The fingers pull this handle to lock a pair of pliers, with 300 N. It carries three pivots, given in mm from the rear end of the tool's screw axis (y forward, x toward the palm), tool locked:

- (-31, 142): jaw heel, 6.2 mm thick; rivet with a 5.6 mm shank and 5 mm tail. The jaw opens by up to 77° relative to the handle, its nose swinging outward over the front end.
- (-20.7, 116): link, 4.76 mm thick; rivet 5 mm, tail 4.2 mm. The link runs back to (0, 56), and has a nose 13 mm past the pivot that must find a stop when folded 42°.
- (-22.5, 90.5): release lever, 4.76 mm wide here, and widening behind y = 76 to 8.5 mm at y = 23; rivet 3 mm, tail 2.4 mm. It lies along the handle, which must stop it both at rest and when lifted 29°, and its tail must be free behind y = 20.

Up to 5.7 kN passes between the first two pivots. Thickness limit 18 mm. Expect damp and filings. Quantity: 100,000 per year.

The link and lever have to lie inside the handle, so a channel open toward the palm side suits it. I press it from 1.52 mm strip of 16MnCr5, pierce the holes after forming so that they line up, case harden it for the pivots, and nickel plate it against the damp.

The inside width follows what each stretch holds: 6.4 mm round the jaw's heel and 5.01 mm round link and lever, which leaves 0.2 and 0.25 mm of side play. Toward the rear the channel widens to about 13 mm outside, with a round back that spreads 300 N over the fingers.

Each pivot has a larger hole in the front cheek, 0.1 mm over the shank, and a smaller one in the rear cheek for the tail.

At the front the back is cut away, leaving a fork, because the jaw swings through there. Behind the fork the back stays whole, and the link's nose lands on it at 42°. The lever rests on the back's rear end, and when lifted 29° its front end lands on the back beside its pivot. The handle ends near y = 23, so the lever's tail stands clear.

The model, in FreeCAD:

```python
"""Moving handle."""

import math

import FreeCAD as App
import Part
from FreeCAD import Vector

B = (-31, 142)
C = (-20.7, 116)
D = (-22.5, 90.5)
THROUGH = 20  # more than any piece is thick
PLAY, DOME = 0.1, (7.5, 2)
PIVOT = (5, 4.2, DOME, (6.5, 1.5))  # shouldered: only the tail is upset, in the rear cheek, so the shank stays free
JAW_PIVOT = (5.6, 5, DOME, DOME)  # stouter, as a second rivet of this kind holds the jaw to the fixed handle, where the load is higher
LEVER_PIVOT = (3, 2.4, (5, 1.5), (4, 1))
MOVING_HOLES = [(B, JAW_PIVOT), (C, PIVOT), (D, LEVER_PIVOT)]
TANG_T = 6.3
LINK_T = 4.76
SHEET = 1.52
WIDTH = TANG_T + 2 * SHEET
FORK_W, KNEE_W = WIDTH + PLAY, LINK_T + 0.25 + 2 * SHEET  # the moving handle, round the heel and round link and lever
MOVING_BACK = [[(21, -39.5, 13), (41, -36.5, 12), (62, -33.5, 9.5), (81, -31.5, KNEE_W)],
               [(81, -31.5, KNEE_W), (100, -31.5, KNEE_W), (120, -34.5, KNEE_W)],
               [(120, -34.5, KNEE_W), (130, -36.5, FORK_W)],
               [(130, -36.5, FORK_W), (136, -38, FORK_W), (150, -43, FORK_W)]]
MOVING_RIM = [(-42, 24, 0), (-34.5, 22.5, 3), (-27, 51, 150), (-17.5, 78, 60), (-14, 113, 45), (-27, 149.5, 5.5),
              (-38, 145.5, 5.5), (-35.5, 137, 2), (-42, 132, 0)]


def rounded(corners):
    """A face from corners (x, y, radius)."""
    points = [Vector(x, y, 0) for x, y, _ in corners]
    bends = []
    for i, (point, (_, _, radius)) in enumerate(zip(points, corners)):
        if radius > 0:
            before = (points[i - 1] - point).normalize()
            after = (points[(i + 1) % len(points)] - point).normalize()
            half = before.getAngle(after) / 2
            reach = radius / math.tan(half)
            middle = (before + after).normalize() * (radius / math.sin(half) - radius)
            bends.append((point + before * reach, point + middle, point + after * reach))
        else:
            bends.append((point, point, point))
    edges = []
    for i, (start, middle, end) in enumerate(bends):
        edges.append(Part.LineSegment(bends[i - 1][2], start).toShape())
        if corners[i][2] > 0:
            edges.append(Part.Arc(start, middle, end).toShape())
    return Part.Face(Part.Wire(edges))


def section(y, back, width, wall=0, depth=50):
    """A round-backed section that reaches toward the other handle; with wall, the room inside it."""
    x = back - depth / 2 if back > 0 else back + depth / 2
    r = width / 2 - wall
    end = depth / 2 - wall
    flat = end - r
    p1, p2 = Vector(x - flat, y, r), Vector(x + flat, y, r)
    p3, p4 = Vector(x + flat, y, -r), Vector(x - flat, y, -r)
    return Part.Wire([Part.LineSegment(p1, p2).toShape(),
                      Part.Arc(p2, Vector(x + end, y, 0), p3).toShape(),
                      Part.LineSegment(p3, p4).toShape(),
                      Part.Arc(p4, Vector(x - end, y, 0), p1).toShape()])


def trough(runs, wall=0):
    body = None
    for rows in runs:
        run = Part.makeLoft([section(*row, wall) for row in rows], True, False, False, 8)
        body = body.fuse(run) if body else run
    return body


def channel(runs, rim, wall=SHEET):
    """Sheet pressed to a U and trimmed to its rim."""
    outline = rounded(rim).translated(Vector(0, 0, -THROUGH)).extrude(Vector(0, 0, 2 * THROUGH))
    return trough(runs).cut(trough(runs, wall)).common(outline)


result = channel(MOVING_BACK, MOVING_RIM)
for at, (shank, tail, *_) in MOVING_HOLES:
    result = result.cut(Part.makeCylinder(tail / 2, 2 * THROUGH, Vector(*at, -THROUGH)))
    if shank > tail:
        result = result.cut(Part.makeCylinder((shank + PLAY) / 2, THROUGH, Vector(*at, 0)))
Part.show(result)
```
